When a pump stops, flow can surge backwards through our filter holder at up to 5 bar and blow the membrane upwards. Something porous has to catch it, held in the upper half of the housing and removable for washing.

Measure downwards from the backing face in that half. From 0 to 0.9 there is a groove of 37.8 diameter; from 0.9 to 1.4 a lip of 37 bore with a chamfered entry. The membrane lies at 1.6. The backing face is broken by an open centre of 15 diameter, by eight channels 5 wide, and by a ring channel from 25 to 35 diameter. The inlet bore is 7.5.

Users will put it in either way up. It meets ethanol, water, 134 °C steam and 180 °C dry heat. We need 2,000 a year, with no loose fasteners.

A flat disc with its own springs answers both "either way up" and "no fasteners". I cut it by laser from 0.8 mm 316 sheet, tumble it and coat it with PTFE so the membrane does not stick.

The disc is 36.8 across and passes the lip. Three fingers, 1 wide and about 28 long, are slit out of its rim. Each ends in a barb at 37.6 diameter, which must bend in 0.3 to pass the lip and then springs into the groove. That bends the finger to about 1.5 × 193,000 × 1 × 0.3 / 28² = 111 MPa, well inside the elastic range.

There are 85 holes of 1.6 at 3 pitch, about 170 mm² in all, nearly four times the inlet bore. The worst load is over the open centre: at 5 bar, 1.24 × 0.5 × (7.5 / 0.8)² = 54 MPa, or 117 in the webs. That is acceptable, though I want a surge test. The lip has no ramp on its inner side, so taking the screen out for washing must be tested too.

The model, in CadQuery:

```python
"""Back pressure screen."""

from math import cos, radians, sin, sqrt
import cadquery as cq

BACK_D, BACK_T, BACK_FIELD, BACK_HOLE, BACK_PITCH = 36.8, 0.8, 31, 1.6, 3
FINGER_W, FINGER_ANGLE, FINGER_COUNT, BARB_D, BARB_ANGLE = 1, 90, 3, 37.6, 8


def hole_rows(field, hole, pitch):
    """Rows (first x, y, count) of staggered holes that fill a round field."""
    reach, rise, rows = (field - hole) / 2, pitch * sin(radians(60)), []
    for row in range(-int(reach / rise), int(reach / rise) + 1):
        half = sqrt(reach**2 - (row * rise) ** 2) / pitch
        count = 2 * int(half + 0.5) if row % 2 else 2 * int(half) + 1
        rows.append((-(count - 1) * pitch / 2, row * rise, count))
    return rows


def arc_slot(radius, angle, width):
    """Round-ended slot along an arc about the origin, from +x through angle."""
    inner, outer, a = radius - width / 2, radius + width / 2, radians(angle)
    return (
        cq.Workplane("XY")
        .moveTo(inner, 0)
        .threePointArc((inner * cos(a / 2), inner * sin(a / 2)), (inner * cos(a), inner * sin(a)))
        .threePointArc(
            (radius * cos(a) - width / 2 * sin(a), radius * sin(a) + width / 2 * cos(a)),
            (outer * cos(a), outer * sin(a)),
        )
        .threePointArc((outer * cos(a / 2), outer * sin(a / 2)), (outer, 0))
        .threePointArc((radius, -width / 2), (inner, 0))
        .close()
        .extrude(BACK_T)
    )


slit = BACK_D / 2 - 1.5 * FINGER_W
barb = arc_slot((BARB_D - FINGER_W) / 2, BARB_ANGLE, FINGER_W)
slit_slot = arc_slot(slit, FINGER_ANGLE, FINGER_W)
mouth = (
    cq.Workplane("XY")
    .box(3 * FINGER_W, FINGER_W, BACK_T, centered=(False, True, False))
    .translate((slit, 0, 0))
)

screen = cq.Workplane("XY").circle(BACK_D / 2).extrude(BACK_T)
for finger in range(FINGER_COUNT):
    turn = ((0, 0, 0), (0, 0, 1), finger * 360 / FINGER_COUNT)
    screen = screen.union(barb.rotate(*turn)).cut(slit_slot.rotate(*turn)).cut(mouth.rotate(*turn))

holes = [
    (x + k * BACK_PITCH, y)
    for x, y, count in hole_rows(BACK_FIELD, BACK_HOLE, BACK_PITCH)
    for k in range(count)
]
screen = screen.cut(cq.Workplane("XY").pushPoints(holes).circle(BACK_HOLE / 2).extrude(BACK_T))

result = screen
```
